Pilots of a spraying drone change batteries after each ten-minute flight. The aircraft's half of each battery connector needs a fixed place on a rear leg, so that it can be plugged with one hand.

- The leg is a plain aluminium tube, 20 mm outside. It must not be drilled here, and the holder's height and angle on it are set at assembly.
- The socket's body is 26 x 13 mm in section and 22 mm long, with square ends. It sits beside the leg, parallel to it, mating face down.
- The plug has the same section and must meet the socket fully.
- The socket arrives with its leads soldered on, and must be replaceable.
- 64 mm of the leg's length is free.
- Load: plugging and unplugging by hand.
- Outdoors, mud and spray, -20 to 50 °C.
- 6,000 a year.

Two things need gripping: a round tube that may not be drilled, and a square-cornered socket that must come out again. I make one moulding with two slit clamps, each drawn shut by an M3 screw across a 1.2 mm slit. PA6-GF30 is stiff enough to grip and takes thread-forming screws in 2.5 mm holes, so no nuts are needed.

The socket's centre is 26 mm from the leg's. With a 10 mm tube radius and half the socket's 26 mm, that leaves a 3 mm wall between bore and pocket. The pocket's other walls are 2.4 mm.

The holder is about 14 mm long, against the socket's 22 mm, so the mating end can stand clear below and the plug closes fully.

Bore and pocket run the same way, so one slide in the mould forms both with their slits. The leg's bore is then drilled to 20 mm to remove its draft. The pocket keeps a slight taper, which the screw takes up. The socket is held by friction alone, and plugging pushes it up, toward the pocket's wider end, where there is no stop. So it is to be tested that the socket stays put under both the plugging and the unplugging force.

The part in CadQuery (millimetres):

```python
"""Plug holder."""

import math
import cadquery as cq

DRAFT = 1
RIB_DRAFT = 0.6
CLEAR_3 = 3.4
PILOT_3 = 2.5
LEAD_IN = 0.5
LEG_D = 20
SOCKET_R, EAR_X, EAR_D, EAR_HEAD, EAR_THREAD, SLIT = 13, 16, 8, 4.2, 8.4, 1.2
HOLDER_HALF = 7
HOLDER_REACH = 26
HOLDER_EAR = -45.5
QS8 = (26, 13, 22)


def slope(length, angle=DRAFT):
    return length * math.tan(math.radians(angle))


def oblong(x0, x1, y0, y1):
    return cq.Sketch().push([((x0 + x1) / 2, (y0 + y1) / 2)]).rect(x1 - x0, y1 - y0)


def parted(sketch, low, high):
    """A body drafted both ways from the parting plane."""
    parting = cq.Workplane("XZ").placeSketch(sketch)
    return parting.extrude(high, taper=DRAFT).union(parting.extrude(low, taper=DRAFT))


def ear():
    rib = parted(oblong(8, EAR_X, -1.8, 1.8), 0.4 - EAR_THREAD, EAR_HEAD - 0.4)
    boss = parted(cq.Sketch().push([(EAR_X, 0)]).circle(EAR_D / 2), -EAR_THREAD, EAR_HEAD)
    return rib.union(boss)


def ear_holes():
    axis = cq.Workplane("XZ", origin=(EAR_X, 0, 0))
    clearance = axis.circle(CLEAR_3 / 2).extrude(EAR_HEAD)
    pilot = cq.Workplane("XZ", origin=(EAR_X, 0, 0)).circle(PILOT_3 / 2).extrude(-EAR_THREAD)
    return clearance.union(pilot)


def socket_ear(shape):
    """Takes a leg clamp's ear to the far end of the plug holder."""
    return shape.rotate((0, 0, 0), (0, 1, 0), 180).translate((HOLDER_EAR + EAR_X, 0, 0))


def holder_pocket():
    """The socket's pocket, with the slit across which a screw draws it shut."""
    top, wider, narrower = HOLDER_HALF + 1, 0.11, 0.04
    taper = math.degrees(math.atan((wider + narrower) / (2 * top)))
    pocket = (
        cq.Workplane("XY", origin=(-HOLDER_REACH, 0, top))
        .placeSketch(
            cq.Sketch()
            .rect(QS8[0] + 2 * wider, QS8[1] + 2 * wider)
            .vertices()
            .fillet(1 + wider)
        )
        .extrude(-2 * top, taper=taper)
    )
    slit = (
        cq.Workplane("XY", origin=(0, 0, top))
        .placeSketch(
            oblong(
                HOLDER_EAR - EAR_D - wider,
                -HOLDER_REACH + wider,
                -SLIT / 2 - wider,
                SLIT / 2 + wider,
            )
        )
        .extrude(-2 * top, taper=taper)
    )
    return pocket.union(slit)


reach, half = HOLDER_REACH + QS8[0] / 2 + 2.4, QS8[1] / 2 + 2.4

socket_wall = (
    cq.Workplane("XZ")
    .polyline([
        (0, -HOLDER_HALF),
        (LEG_D / 2 - 1, -HOLDER_HALF),
        (SOCKET_R, -HOLDER_HALF + 0.8),
        (SOCKET_R, HOLDER_HALF - 0.8),
        (LEG_D / 2 - 1, HOLDER_HALF),
        (0, HOLDER_HALF),
    ])
    .close()
    .revolve(360, (0, 0, 0), (0, 1, 0))
)

# The leg clamp's slit, wider towards the mouth
end = HOLDER_HALF + 1
slit_end, slit_mouth = SLIT / 2, SLIT / 2 + slope(2 * end, RIB_DRAFT)
clamp_slit = (
    cq.Workplane("YZ")
    .polyline([(-slit_end, -end), (slit_end, -end), (slit_mouth, end), (-slit_mouth, end)])
    .close()
    .extrude(EAR_X + EAR_D)
)

# The leg's bore, with its lead-in
bottom, lead = -HOLDER_HALF - 0.2, LEAD_IN + 0.2
bore = (
    cq.Workplane("XZ")
    .polyline([
        (0, bottom),
        (LEG_D / 2 + lead, bottom),
        (LEG_D / 2, bottom + lead),
        (LEG_D / 2, end),
        (0, end),
    ])
    .close()
    .revolve(360, (0, 0, 0), (0, 1, 0))
)

result = (
    socket_wall
    .union(parted(oblong(-reach, -7, -HOLDER_HALF - 0.2, HOLDER_HALF - 1), -half, half))
    .union(ear())
    .union(socket_ear(ear()))
    .cut(clamp_slit)
    .cut(holder_pocket())
    .cut(ear_holes())
    .cut(socket_ear(ear_holes()))
    .cut(bore)
)
```
